Two slanting tubes brace a helicopter's tail boom against its landing gear. This fitting closes each end of a tube and bolts it on. Datum: the bolt's axis, z along the tube.

- Tube: aluminium, 12 outside and 10 inside, starting at z = 22.
- Bolt: M4, across the tube's axis.
- At the lower end it laps one side of a 3 mm steel lug, rounded to 7 mm about the bolt. At the upper end it lies on a plastic boss 13 across. The same piece must fit both.
- The load is 300 N, push or pull, along the tube.
- It must add no width beyond the tube's 12 mm.
- Spray and washing; nothing may work loose inside the tube.

Four go on each machine, so 400 a year.

Keeping within the tube's 12 mm makes this a turned piece. I turn it from 6061 bar with a spigot on one end, and mill a flat tongue on the other.

The spigot is 9.84 across and 15 long, which leaves 0.08 a side for adhesive. At 300 N the bond carries 300/(π × 9.84 × 15) = 0.65 MPa. A shoulder at z = 22 stops the tube, so the adhesive gap doesn't set the stay's length.

The tongue is 5 thick and runs to z = 15, well past the lug's 7 mm rounding. It is centred on the tube. The load therefore steps sideways by 4 mm, from the middle of the tongue to the middle of the lug, and bends the tongue at its bolt hole to about 300 × 4/27 = 44 MPa. That is small, so a fork with a second cheek isn't needed. A 4.5 hole takes the bolt.

The part in OpenSCAD (millimetres):

```openscad
// Stay end. Origin: its eye; the spigot points along z.

$fn = 96;

SIDES = [1, -1];  // right, left
CLEAR_4 = 4.5;
LEAD_IN = 0.5;
STAY_D = 12;
TONGUE_T = 5;
STAY_NECK = 22;

r = STAY_D / 2;
plug = STAY_D / 2 - 1.08;

difference() {
    rotate_extrude()
        polygon([
            [0, -7],
            [r - 2, -7],
            [r, -5],
            [r, STAY_NECK],
            [plug, STAY_NECK],
            [plug, STAY_NECK + 14.5],
            [plug - LEAD_IN, STAY_NECK + 15],
            [0, STAY_NECK + 15]
        ]);

    for (s = SIDES)
        translate([s * (TONGUE_T / 2 + 3), 0, 3])
            cube([6, 2 * STAY_D, 24], center = true);

    rotate([0, 90, 0])
        cylinder(d = CLEAR_4, h = STAY_D, center = true);
}
```
